The system pressure gauge is fed from a port low in the front of a valve manifold. Other gauge lines lie in between, and this one has to get past them.

Positions are in mm from the floor under the tank's middle, x right, y back, z up.

- Start: a fitting for 6 mm tube. The tube ends at (-255, 128, 526), entering backward.
- Finish: the same kind of fitting. The tube ends at (-341.5, 45, 494), entering to the left.
- Each fitting takes in 12 mm of straight tube.
- Three 6 mm tubes run forward between them at z = 494, at x = -276, -284 and -292. They must not be touched.
- The lid's face is at z = 482.
- Normally 60 bar, at most 75, with hardly any flow.
- Oil mist and motor vibration.
- 200 a year.

The three tubes leave little room under them, 9 mm to the lid, so the line goes over. The start is 32 mm higher than the finish, and one straight slope between two bends uses that drop.

The tube runs 32 mm forward, slants down to the left over the other three, and levels out 29.5 mm before its end. It passes the nearest tube, at x = -292, with 3.8 mm between the faces. Both ends keep more than the 12 mm of straight tube that the fittings need. Squared-off legs would need more bends for the same crossing.

It is 6 x 1 mm steel tube, bent at 12 mm radius and only about 143 mm long, so it needs no clamp. At 75 bar the wall sees 15 MPa. The red paint stops short of the ends, where the bite rings grip.

The part in build123d (millimetres):

```python
"""System line. The origin is the middle of the tube's end in the manifold's fitting, (-255, 128, 526) from the floor under the tank's middle; x is right, y back and z up."""

import math
from build123d import *

G18 = (9.73, 0.907)
G14 = (13.16, 1.337)
SPOT_DEPTH = 1
TANK_TOP = 471
TRAY_T = 3
LID_T = 6
LID_SPACER = (6.4, 12, 2)
LID_Z = TANK_TOP + TRAY_T + LID_SPACER[2] + LID_T
END_SCREW_X = 375
FLANGE_X, AXIS_Y, AXIS_H = 250, -117, 90
AXIS_Z = LID_Z + AXIS_H
PUMP_DRAIN_X, PUMP_DRAIN_Z = 68, -10
THRUST_PAD_Y = 48.5
COOLER_AT = (-47, -97)
COOLER_PORTS = 250
COOLER_PORT_Z = 214
STACK_Y, MANIFOLD_TOP = 200, 620
MANIFOLD_FRONT = -57
FRONT_SEAT = MANIFOLD_FRONT + SPOT_DEPTH
STATION_PITCH = 57
STATIONS = [-153 + k * STATION_PITCH for k in range(7)]
STACKED = STATIONS[3:6]
STEADY = STATIONS[6]
SYSTEM_TAP = (-255, -94)
SANDWICH_H = 40
TAP_FACE = -50
BAR_X = -END_SCREW_X
BAR_W = 35
GAUGE_Y = [-255 + 100 * k for k in range(5)]
SWITCH_LINE_Y = 130
BAR_PORT_Y = [*GAUGE_Y[:-1], SWITCH_LINE_Y]  # the last gauge and the switch share a line
LINE_STUD = (G18, 6, 14, 12, 28)
DRAIN_STUD = (G14, 10, 19, 19, 34)
COOLER_ELBOW = (G14, 10, 15, 19, 22, 42)
STAB = 12
LINE_Z, LINE_TILT, LINE_KNEE, LINE_REACH = 494, 30, 42, 60
LINE_LANES = [(-276, 60), (-284, 75), (-292, 90)]  # x along the gauge bar, y along the manifold
DRAIN_KNEE_X = 233
COOLER_TUBE_X = 75
COOLER_TUBE_END = 180
CUT = Mode.SUBTRACT
X = Vector(1, 0, 0)
Y = Vector(0, 1, 0)


def across(w):
    return -w / 2, w / 2


def facing(origin, z_dir, x_dir=None):
    """The place of a piece whose z points along z_dir."""
    return Plane(Vector(origin), x_dir=x_dir, z_dir=z_dir).location


def spot(place, *point):
    return (place * Pos(*point)).position


COOLER_TUBE_AT = (COOLER_TUBE_X, COOLER_AT[1] - COOLER_PORTS / 2)
MOTOR = Pos(FLANGE_X, AXIS_Y, AXIS_Z)
MANIFOLD = Pos(0, STACK_Y, MANIFOLD_TOP)
COOLER = Pos(*COOLER_AT, LID_Z)


def station(x, level):
    """The NG6 face at a station, above so many sandwich plates."""
    return MANIFOLD * Pos(x, 0, level * SANDWICH_H) * Rot(0, 0, 90)


DOWN_LEFT = Vector(-math.sin(math.radians(LINE_TILT)), 0, -math.cos(math.radians(LINE_TILT)))
TAP_STUDS = [facing(spot(station(x, level), TAP_FACE, 0, SANDWICH_H / 2), -Y) for x, level in [*[(x, 2) for x in reversed(STACKED)], (STEADY, 1)]]
BAR_STUDS = [facing((BAR_X + BAR_W / 2, y, LINE_Z), X) for y in BAR_PORT_Y]
SYSTEM_STUD = MANIFOLD * facing((SYSTEM_TAP[0], FRONT_SEAT, SYSTEM_TAP[1]), -Y)
AT_COOLER_ELBOW, AT_DRAIN_ELBOW = [COOLER * Pos(0, y, COOLER_PORT_Z) for y in across(COOLER_PORTS)]
AT_DRAIN_STUD = MOTOR * facing((PUMP_DRAIN_X, THRUST_PAD_Y, PUMP_DRAIN_Z), Y)


def in_elbow(place, fitting, back=STAB):
    return spot(place, fitting[5] - back, 0, fitting[4])


def in_stud(place, fitting):
    return spot(place, 0, 0, fitting[4] - STAB)


def gauge_line(k):
    """From a reducing valve down to the lid, and round to its gauge."""
    corner, end, (x, y) = spot(TAP_STUDS[k], 0, 0, LINE_REACH), in_stud(BAR_STUDS[k], LINE_STUD), LINE_LANES[k]
    knee = corner + DOWN_LEFT * LINE_KNEE
    return [in_stud(TAP_STUDS[k], LINE_STUD), corner, knee, (knee.X, y, LINE_Z), (x, y, LINE_Z), (x, end.Y, LINE_Z), end]


def bent_tubes():
    """Each bent tube as (diameter, wall, bend radius, corners of its middle line)."""
    tap, switch = in_stud(SYSTEM_STUD, LINE_STUD), in_stud(TAP_STUDS[3], LINE_STUD)
    cooled, hot, pump = in_elbow(AT_COOLER_ELBOW, COOLER_ELBOW), in_elbow(AT_DRAIN_ELBOW, COOLER_ELBOW), in_stud(AT_DRAIN_STUD, DRAIN_STUD)
    return {
        "Hob clamp line": (6, 1, 12, gauge_line(0)),
        "Tailstock line": (6, 1, 12, gauge_line(1)),
        "Work clamp line": (6, 1, 12, gauge_line(2)),
        "System line": (6, 1, 12, [tap, (tap.X, LINE_LANES[2][1] + 6, tap.Z), (LINE_LANES[2][0] - 20, GAUGE_Y[3], LINE_Z), in_stud(BAR_STUDS[3], LINE_STUD)]),
        "Switch line": (6, 1, 12, [switch, spot(TAP_STUDS[3], 0, 0, LINE_REACH - 12), (switch.X, SWITCH_LINE_Y, LINE_Z), in_stud(BAR_STUDS[4], LINE_STUD)]),
        "Drain tube": (DRAIN_STUD[1], 1, 24, [hot, (DRAIN_KNEE_X, hot.Y, hot.Z), (pump.X, hot.Y, pump.Z), pump]),
        "Cooler tube": (COOLER_ELBOW[1], 1, 24, [cooled, (*COOLER_TUBE_AT, cooled.Z), (*COOLER_TUBE_AT, COOLER_TUBE_END)]),
    }


TUBES = bent_tubes()
name = "System line"

d, wall, radius, corners = TUBES[name]
points = [Vector(p) - Vector(corners[0]) for p in corners]
with BuildPart() as tube:
    with BuildLine() as path:
        FilletPolyline(*points, radius=radius)
    with BuildSketch(Plane((0, 0, 0), z_dir=points[1])):
        Circle(d / 2)
        Circle(d / 2 - wall, mode=CUT)
    sweep(path=path.line)

result = tube.part
```
